Behind each hinge of these sunglasses, a box on the temple's inside holds a spring and a slider. Sizes run from the hinge screw's axis. The temple's inner face, 4.4 mm high, lies 1.9 mm outward and starts 1.9 mm behind; it closes the box and is welded on. Two hinge ears, which reach 1.9 mm inward of the axis, bear on the box's front 1.9 mm behind it.

The slider's blade is 1.18 mm thick and 2.7 mm deep. Its tooth, 0.6 mm deeper, spans 3.44 to 4.45 mm and must stop after 0.74 mm of forward travel. Its heel, 2.05 mm high, ends at 14.1 mm. The spring is 2 mm in diameter, bears at 4.6 mm and pushes with up to 10.4 N. The temple brings 125 N·mm up or down. Sweat reaches it; 100,000 a year.

A small box with a stepped cavity would be slow to machine 100,000 times, so it is metal injection moulded in stainless 316. This resists sweat and welds to the temple. All of the cavity opens to the temple side, so one core forms it in a straight pull.

The slot is 1.23 mm high and the pocket 2.1 mm, which leaves the slider 0.05 mm of play in each. The step between them is the spring's front seat. A recess 0.6 mm deeper takes the tooth, and the 0.8 mm nose wall stops it after 0.74 mm.

The outside is 3 mm high, so walls of 0.45 mm remain above and below the pocket. The nose is 3.8 mm deep, so it reaches as far inward as the ears. Behind the recess the depth eases to 3.2 mm, which keeps the box slim against the head. The rear corners are rounded to 0.8 mm.

The part in OpenSCAD (millimetres):

```openscad
// Housing. The spring's box. Its nose rides on both hinge ears; the temple closes its open side.

$fn = 96;

HINGE_H = 3;    // height
HINGE_IN = 1.9; // the screw's distance from the strip
EDGE_BREAK = 0.3;
CAM_FLAT = 1.9;
EAR_GAP = 1.2;
EAR_PLAY = 0.02;
SLIDE_PLAY = 0.05;
HOUSING_END = 15.5;
HOUSING_W = 3.2;
HOUSING_R = 0.8;
RAMP_FROM = 5.5;
RAMP_TO = 11.5;
POCKET_W = 2.75;
POCKET_H = 2.1;
POCKET_END = 14.4;
NOSE_WALL = 0.8;
RECESS = 0.6;
SPRING_X = 4.6;
EYE_T = EAR_GAP - EAR_PLAY;
STOP_X = CAM_FLAT + NOSE_WALL;

inner = HINGE_IN - HOUSING_W;
ramp_pull = (RAMP_TO - RAMP_FROM + inner + CAM_FLAT) / 3; // length of the ramp's end handles
ramp_steps = 48;
eps = 0.01;

function arc(centre, r, from, to) =
    let (steps = $fn / 4)
    [for (i = [0 : steps])
        let (a = from + (to - from) * i / steps)
        centre + r * [cos(a), sin(a)]];

function bezier(a, b, c, d, steps) =
    [for (i = [0 : steps])
        let (t = i / steps, s = 1 - t)
        s * s * s * a + 3 * s * s * t * b + 3 * s * t * t * c + t * t * t * d];

// The slot in the nose, the recess for the slider's tooth, and the pocket for the spring and the heel.
module housing_room() {
    floor_y = HINGE_IN - POCKET_W;

    linear_extrude(EYE_T + SLIDE_PLAY, center = true)
        polygon([
            [CAM_FLAT - eps, HINGE_IN + eps],
            [CAM_FLAT - eps, floor_y],
            [STOP_X, floor_y],
            [STOP_X, floor_y - RECESS],
            [SPRING_X, floor_y - RECESS],
            [SPRING_X, floor_y],
            [SPRING_X + eps, floor_y],
            [SPRING_X + eps, HINGE_IN + eps]
        ]);

    translate([SPRING_X, floor_y, -POCKET_H / 2])
        cube([POCKET_END - SPRING_X, POCKET_W + eps, POCKET_H]);
}

// Outline seen from above, with the ramp from the nose to the slim end.
module plan() {
    polygon(concat(
        arc([HOUSING_END - HOUSING_R, inner + HOUSING_R], HOUSING_R, -90, 0),
        [[HOUSING_END, HINGE_IN]],
        arc([CAM_FLAT + EDGE_BREAK, HINGE_IN - EDGE_BREAK], EDGE_BREAK, 90, 180),
        [[CAM_FLAT, -CAM_FLAT]],
        bezier([RAMP_FROM, -CAM_FLAT], [RAMP_FROM + ramp_pull, -CAM_FLAT],
               [RAMP_TO - ramp_pull, inner], [RAMP_TO, inner], ramp_steps)
    ));
}

// Outline seen from the side, rounded above and below at the far end.
module side() {
    hull() {
        translate([CAM_FLAT - eps, -HINGE_H / 2])
            square([1, HINGE_H]);
        for (s = [-1, 1])
            translate([HOUSING_END - HOUSING_R, s * (HINGE_H / 2 - HOUSING_R)])
                circle(r = HOUSING_R);
    }
}

module housing() {
    difference() {
        intersection() {
            linear_extrude(HINGE_H + 2 * eps, center = true)
                plan();
            rotate([90, 0, 0])
                linear_extrude(2 * HOUSING_W, center = true)
                    side();
        }
        housing_room();
    }
}

housing();
```
